We need the housing of a screw brake that sits in the foot of an actuator's tube. It takes the screw's pull and passes it to a cast socket. All heights are from the gasket face behind it.

- Socket: a recess 54.3 mm across and 2.6 mm deep, with a shoulder in to 49 mm, then a cone 1.6 mm high to a 46.4 mm throat. The part must fill the recess flush. The tube beyond is 46.8 mm inside.
- Brake pack inside: a turning spring 36.9 mm across. The last disc is 34 mm across with its back at 35.5 mm, and has a 17 mm square boss, corner radius 3.5 mm, 2.8 mm high. It must not turn under 9.7 N m.
- A 25.4 mm square nut stops against the front of this part. At its normal limit it stands at 48.5 mm, and it needs 9 mm of overrun.
- Pull: 4,500 N moving, 13,600 N at rest.
- Air must pass between tube and brake.
- 5,000 a year.

A deep thin-walled pot with a flange suits drawing: turned from bar, most of the steel would be swarf. It is drawn from 3 mm S355MC strip, a grade for cold forming.

A 39 mm bore clears the spring by 1 mm all round, and the 45 mm outside clears the throat by 0.7 mm. The wall, less two 4 mm air holes, has 372 mm²: 37 MPa at 13,600 N. Floor and flange also bend, and that is to be proved by a load test.

The floor has a 17.2 mm square hole, which centres the disc's boss and keeps it from turning. The boss is 2.8 mm high in a 3 mm floor, so the nut strikes the cup and not the disc. The floor's front is at 38.5 mm, which gives 10 mm of overrun.

A drawn flange is not flat enough to set the pack's depth. Both its faces are turned, which leaves 2.6 mm to fill the recess. The inner floor radius and the outer flange radius are 2.5 mm. Both are tighter than a draw leaves in 3 mm strip, so they are struck to size after the last draw.

CAD program (OpenSCAD, mm):

```openscad
// Brake cup. The gasket face is at z = 0.2, and the floor is toward +z.

$fn = 96;
eps = 0.01;

GASKET_T = 0.8;  // hard fibre sheet, which bears the screws' full preload and gives a few hundredths under it
COVER_L = 40;
MIDDLE_L = 41;
PAD_L = 18;
X_MIDDLE = COVER_L + GASKET_T;
X_FRONT = X_MIDDLE + MIDDLE_L + GASKET_T;
X_PAD = X_FRONT + PAD_L;
X_SOCKET = X_PAD + GASKET_T;
LINING_T = 3;
SQUARE = 17;
SQUARE_SEAT = SQUARE + 0.2;
SQUARE_SEAT_R = 3.1;
OUTER_HUB_L = 9.5;
CENTRE_HUB_L = 10;
HUB_GAP = 0.3;
HUB_FACE = CENTRE_HUB_L / 2 + HUB_GAP + OUTER_HUB_L;  // from the middle of the pack
BRAKE_SHIM = [22, 32, 0.5];  // the shim lies under the rear disc, and is picked from 0.1 to 1 for the play that frees the unloaded side
END_PLAY = 0.2;
X_HUB = X_PAD + BRAKE_SHIM[2] + LINING_T + HUB_FACE;
CUP_T = 3;  // the cup carries the pull
CUP_BORE = 39;
CUP_FLANGE_D = 54;
CUP_R = 2.5;
CUP_FLANGE_R = 2.5;
CUP_AIR_HOLE = 4;
CUP_FACED = 0.2;  // off each side of its flange, which then lies flush in the socket, on the gasket
CUP_FACED_D = 48;
X_CUP = X_SOCKET - CUP_FACED;
X_CUP_FLOOR = X_HUB + HUB_FACE + LINING_T + END_PLAY;
CUP_DEPTH = X_CUP_FLOOR - X_CUP;

// Points on an arc from angle a0 to a1.
function arc(centre, r, a0, a1, steps = 24) =
    [for (i = [0 : steps]) let (a = a0 + (a1 - a0) * i / steps) centre + r * [cos(a), sin(a)]];

module rounded_square(size, r) {
    offset(r = r) square(size - 2 * r, center = true);
}

module ring(bore, outside, length) {
    difference() {
        cylinder(d = outside, h = length);
        translate([0, 0, -eps]) cylinder(d = bore, h = length + 2 * eps);
    }
}

module wall() {
    floor_centre = [CUP_BORE / 2 - CUP_R, CUP_DEPTH - CUP_R];
    flange_centre = [CUP_BORE / 2 + CUP_T + CUP_FLANGE_R, CUP_T + CUP_FLANGE_R];
    polygon(concat(
        [[0, CUP_DEPTH]],
        arc(floor_centre, CUP_R, 90, 0),
        arc(flange_centre, CUP_FLANGE_R + CUP_T, 180, 270),
        [[CUP_FLANGE_D / 2, 0], [CUP_FLANGE_D / 2, CUP_T]],
        arc(flange_centre, CUP_FLANGE_R, 270, 180),
        arc(floor_centre, CUP_R + CUP_T, 0, 90),
        [[0, CUP_DEPTH + CUP_T]]
    ));
}

module cup() {
    difference() {
        rotate_extrude() wall();

        // square seat through the floor
        translate([0, 0, CUP_DEPTH - eps])
            linear_extrude(CUP_T + 2 * eps) rounded_square(SQUARE_SEAT, SQUARE_SEAT_R);

        // air holes
        translate([0, 0, CUP_DEPTH / 2])
            rotate([0, 90, 0]) cylinder(d = CUP_AIR_HOLE, h = CUP_FLANGE_D, center = true);

        // flange faces
        translate([0, 0, -1]) cylinder(d = CUP_FLANGE_D + 1, h = CUP_FACED + 1);
        translate([0, 0, CUP_T - CUP_FACED]) ring(CUP_FACED_D, CUP_FLANGE_D + 1, CUP_T);
    }
}

cup();
```
